- Job: press a thin parting blade down onto its seat in a lathe tool holder, and let go again when the screw is reversed.
- Datum: the pocket's axis at its mouth; depths count from the holder's open side face.
- Pocket: 13.5 mm high, 16.5 deep, 36 long, inner end R6.75, root radius 0.5. It keeps this piece from turning.
- Blade: 3.18 to 3.97 mm thick, inner face 4.76 deep, in a channel 5.26 deep. Its top edge is 7.8 below the axis at the mouth and closes on the axis at 11° going inward. It must also be pushed towards the channel's wall.
- Screw: M8 × 1 right-hand, on the axis, 11 deep, entering from the inner end.
- Loads: 3 kN pull, 6 kN on the blade, 7 kN on the pocket's roof; double when overtightened.
- Coolant and fine chips.
- Quantity: 1,500 a year.

The blade lies to one side of the screw, so this piece tends to roll and bend the screw. Its shape has to hold that down.

It is milled from 42CrMo4 bar, tapped, hardened, ground under and over the jaw, and blackened. Parallel sides give the vise a grip. At 13.3 × 16.45 mm it has 0.1 mm of play to roof and sill and 0.05 to the floor.

The jaw is 5.5 mm wide, just more than the channel, and about 15 mm long. It is cut at 11° to lie parallel to the blade, and leans 5° across to push the blade to the wall. Above it the top falls away by 0.48 mm, so the wedge bears on the roof to one side of the screw and on the sill to the other.

A 17.5 mm length leaves 18.5 mm of pocket for travel. Ahead of the round end, the thread keeps 2.65 mm of steel above and below, and 1.45 towards the pocket's floor. A 10 mm countersink guides the screw in, and 1.2 mm chamfers clear the pocket's root radius.

The part in CadQuery (millimetres):

```python
"""Wedge.

The origin is on the pocket's axis at the wedge's own front end, not at the pocket's mouth.
X runs inward along the axis, Y from the holder's open side face into the depth.
"""

from math import cos, radians, sin, tan
import cadquery as cq

SLOPE = 15  # fall of the pocket, going inward
BLADE_RISE = 4
UNDERCUT = 5  # ledge and jaw hook the blade's edges and draw it onto the wall
POCKET_W = 13.5
POCKET_DEEP = 16.5
SCREW_Y = 11
PLAY, BACK_PLAY = 0.1, 0.05  # to the pocket's roof and sill, and to its floor
WEDGE_L, WEDGE_H, WEDGE_W = 17.5, POCKET_W - 2 * PLAY, POCKET_DEEP - BACK_PLAY
WEDGE_EDGE, WEDGE_TOP_EDGE, WEDGE_BACK_EDGE = 0.5, 1, 1.2
ENTRY_D = 10  # countersink in the round end, where the screw goes in
JAW_FROM, JAW_W, JAW_ANGLE = 1.5, 5.5, SLOPE - BLADE_RISE
JAW_FALL = JAW_W * tan(radians(UNDERCUT))
SCREW_D = 8
SINK = 0.4  # chamfer at the mouths of tapped holes
JAW = cq.Plane(
    origin=(JAW_FROM, 0, -WEDGE_H / 2),
    xDir=(0, 1, 0),
    normal=(cos(radians(JAW_ANGLE)), 0, sin(radians(JAW_ANGLE))),
)  # across the jaw, where its slope begins

# The wedge seen from the front: the part in the pocket
wedge = (
    cq.Workplane("XZ")
    .moveTo(0, -WEDGE_H / 2)
    .lineTo(WEDGE_L - WEDGE_H / 2, -WEDGE_H / 2)
    .threePointArc((WEDGE_L, 0), (WEDGE_L - WEDGE_H / 2, WEDGE_H / 2))
    .lineTo(WEDGE_EDGE, WEDGE_H / 2)
    .lineTo(0, WEDGE_H / 2 - WEDGE_EDGE)
    .close()
    .extrude(-WEDGE_W)
)

# The jaw that overhangs the channel
channel = (
    cq.Workplane("XZ", origin=(JAW_FROM, 0, -WEDGE_H / 2))
    .transformed(rotate=(0, 0, JAW_ANGLE))
    .moveTo(WEDGE_L / 2, -WEDGE_H / 2)
    .rect(WEDGE_L, WEDGE_H)
    .extrude(-JAW_W)
)
wedge = wedge.cut(channel)

wedge = wedge.faces("<Y").edges().chamfer(WEDGE_EDGE)
wedge = (
    wedge.faces(">Y")
    .edges()
    .filter(lambda e: e.Center().x > WEDGE_EDGE)
    .chamfer(WEDGE_BACK_EDGE)
)

# Undercut of the jaw
undercut = (
    cq.Workplane(JAW)
    .polyline([(0, 0), (0, -WEDGE_H), (JAW_W, -WEDGE_H), (JAW_W, JAW_FALL)])
    .close()
    .extrude(WEDGE_L, both=True)
)
wedge = wedge.cut(undercut)

# The top falls away over the jaw: the wedge bears on roof and sill to both sides of the screw, and so bends it less
for width, depth in (JAW_W, JAW_FALL), (WEDGE_TOP_EDGE, WEDGE_TOP_EDGE):
    wedge = wedge.cut(
        cq.Workplane("YZ", origin=(0, 0, WEDGE_H / 2))
        .polyline([(0, 0), (0, -depth), (width, 0)])
        .close()
        .extrude(WEDGE_L)
    )

# Tapped hole, countersunk at both ends
for end, sink_d in (
    (cq.Workplane("ZY", origin=(0, SCREW_Y, 0)), SCREW_D + 2 * SINK),
    (cq.Workplane("YZ", origin=(WEDGE_L, SCREW_Y, 0)), ENTRY_D),
):
    wedge = wedge.copyWorkplane(end).pushPoints([(0, 0)]).cskHole(SCREW_D, sink_d, 90)

result = wedge
```
